- Job: lid on the rear end of a servo motor, taken off to reach the resolver.
- Datum: rear face of the motor's end cap, z = 0; plus points into the motor.
- The cap's mouth is the union of an 84 mm circle and two rectangles, 91 × 38 and 52 × 87 mm, with 4 mm corners. Its outside is 100 mm over the flats, which are 63 mm wide; between them the corners are stepped in to a radius of 48.5 mm. Pockets for the cap's own screws cut away what is left where x is beyond ±38.3 and y beyond ±23.1 mm; the lid follows this outline.
- M3 threads, 5.8 mm deep, lie at (±28.3, ±45.3). At least 4.5 mm of thread must engage.
- A soft seal of self-adhesive closed-cell foam, 2 mm thick, reaches 3 mm outside the mouth. It should be squeezed by about a third, and it must stay in place while the lid goes on.
- Parts inside end 2 mm short of z = 0.
- Lid and screw heads together may stand 8 mm behind the cap.
- Dust-tight and splash-proof; 6,000 a year.

Nothing on this lid needs a machined fit, so it is die-cast in A380 to size and only tumbled and painted.

The seal's squeeze is set by metal, not by the fitter: the seat is 1.35 mm deep, and the lid closes face to face on the cap. A 2 mm seal is then squeezed by a third.

A lip reaches 1.5 mm into the mouth with 0.4 to 0.5 mm of play a side. It finds the mouth as the lid goes on; the screws, with 0.2 mm a side in their 3.4 mm holes, then centre the lid. The lip also gives the seal an edge to hug while it is laid, and the seal's adhesive back holds it in the seat. The lip is about 2 mm thick, and inside it the lid is hollowed to a 3 mm floor, which saves metal and adds room behind the shaft.

The lid is 5 mm thick but only 3 mm at the screws. M3 × 8 screws then engage 5 mm, and their heads stand just 1 mm behind the lid, 6 mm behind the cap. Draft of 2° outside and 5° on lip and seat lets it leave the die.

The model, in build123d:

```python
"""Rear cover."""

import math
from build123d import *

FLAT = 50  # axis to each of the four flats
STEP = 32  # half the width of a flat
CORNER_R = 49  # the corners are stepped in to this arc
EDGE_R, ROOT_R = 1, 0.5
CAP_L = 31
COVER_L = 5
SCREW_OUT = 45.3  # axis to the rows of body screws
REAR_ACROSS = 28.3
DRAFT_CAP = 0.9
CLEAR = {2.5: 2.9, 3: 3.4, 4: 4.5, 5: 5.5}
CAST_FILLET = 0.8
POCKET_X = 38.8
POCKET_Y = 23.6
POCKET_R = 5
ROOM_R = 42
ROOM_SIDE = (91, 38)
ROOM_TOP = (52, 87)
ROOM_FILLET = 4
COVER_LUG_T, COVER_RECESS_X, COVER_RECESS_Y, COVER_EDGE_R = 3, 24, 40, 0.7
GASKET_W = 3
GASKET_GAP = 1.35
LIP_PLAY, LIP_T, LIP_H, COVER_HOLLOW = 0.3, 2, 1.5, 2


def tan(degrees):
    return math.tan(math.radians(degrees))


def four(x, y):
    return [(x, y), (-x, y), (-x, -y), (x, -y)]


COVER_SCREWS = four(REAR_ACROSS, SCREW_OUT)


def drafted(outline, start, end, angle):
    """A prism that has the outline at z = start and narrows toward z = end; a negative angle widens it."""
    way = 1 if end > start else -1
    with BuildPart() as prism:
        extrude(Pos(0, 0, start) * outline, amount=abs(end - start), dir=(0, 0, way))
        sides = [face for face in prism.faces() if abs(face.normal_at().Z) < 0.5]
        draft(sides, Plane((0, 0, start), z_dir=(0, 0, way)), angle)
    return prism.part


def body_outline(flat=FLAT, inset=0.0, pockets=False):
    """The body's section: four flats, the corners stepped in; inset follows the castings' draft."""
    edge = EDGE_R + flat - FLAT
    with BuildSketch() as section:
        Rectangle(2 * flat, 2 * (STEP - inset))
        Rectangle(2 * (STEP - inset), 2 * flat)
        Circle(CORNER_R - inset)
        if pockets:
            with Locations(*four(POCKET_X - inset + FLAT / 2, POCKET_Y - inset + FLAT / 2)):
                RectangleRounded(FLAT, FLAT, POCKET_R + inset, mode=Mode.SUBTRACT)
        corners = section.vertices()
        on_flats = [v for v in corners if abs(max(abs(v.X), abs(v.Y)) - flat) < 0.01]
        roots = [v for v in corners if abs(math.hypot(v.X, v.Y) - CORNER_R + inset) < 0.01 and min(abs(v.X), abs(v.Y)) > STEP - 1]
        fillet(on_flats, edge)
        fillet([v for v in section.vertices() if any(v.distance_to(root) < 0.01 for root in roots)], ROOT_R)
    return section.sketch


def room_outline(grow=0.0):
    """The mouth of the cap's rear room, which the cover's lip and the gasket follow."""
    with BuildSketch() as room:
        Circle(ROOM_R)
        Rectangle(*ROOM_SIDE)
        Rectangle(*ROOM_TOP)
        fillet(room.vertices(), ROOM_FILLET)
        if grow:
            offset(amount=grow)
    return room.sketch


with BuildPart() as cover:
    add(drafted(body_outline(FLAT, CAP_L * tan(DRAFT_CAP), pockets=True), 0, -COVER_L, 2))
    fillet(cover.faces().sort_by(Axis.Z)[0].edges(), COVER_EDGE_R)
    with BuildSketch(mode=Mode.PRIVATE) as recess:
        RectangleRounded(FLAT / 2, FLAT / 2, POCKET_R)
    with Locations(*four(COVER_RECESS_X + FLAT / 4, COVER_RECESS_Y + FLAT / 4)):  # for the screw heads
        add(drafted(recess.sketch, -COVER_LUG_T, -COVER_L - 1, -5), mode=Mode.SUBTRACT)
    add(drafted(room_outline(GASKET_W + 0.3), 0, -GASKET_GAP, 5), mode=Mode.SUBTRACT)
    add(drafted(room_outline(-LIP_PLAY), -GASKET_GAP, LIP_H, 5))  # the lip that finds the cap's mouth
    add(drafted(room_outline(-LIP_PLAY - LIP_T), LIP_H, -COVER_HOLLOW, 5), mode=Mode.SUBTRACT)
    fillet(cover.edges().filter_by_position(Axis.Z, -COVER_HOLLOW - 0.01, -COVER_HOLLOW + 0.01).filter_by(lambda edge: edge.bounding_box().size.Z < 0.01), CAST_FILLET)
    with Locations(*[(x, y, -COVER_LUG_T / 2) for x, y in COVER_SCREWS]):
        Cone(CLEAR[3] / 2, CLEAR[3] / 2 + 0.25, COVER_LUG_T, mode=Mode.SUBTRACT)

result = cover.part
```
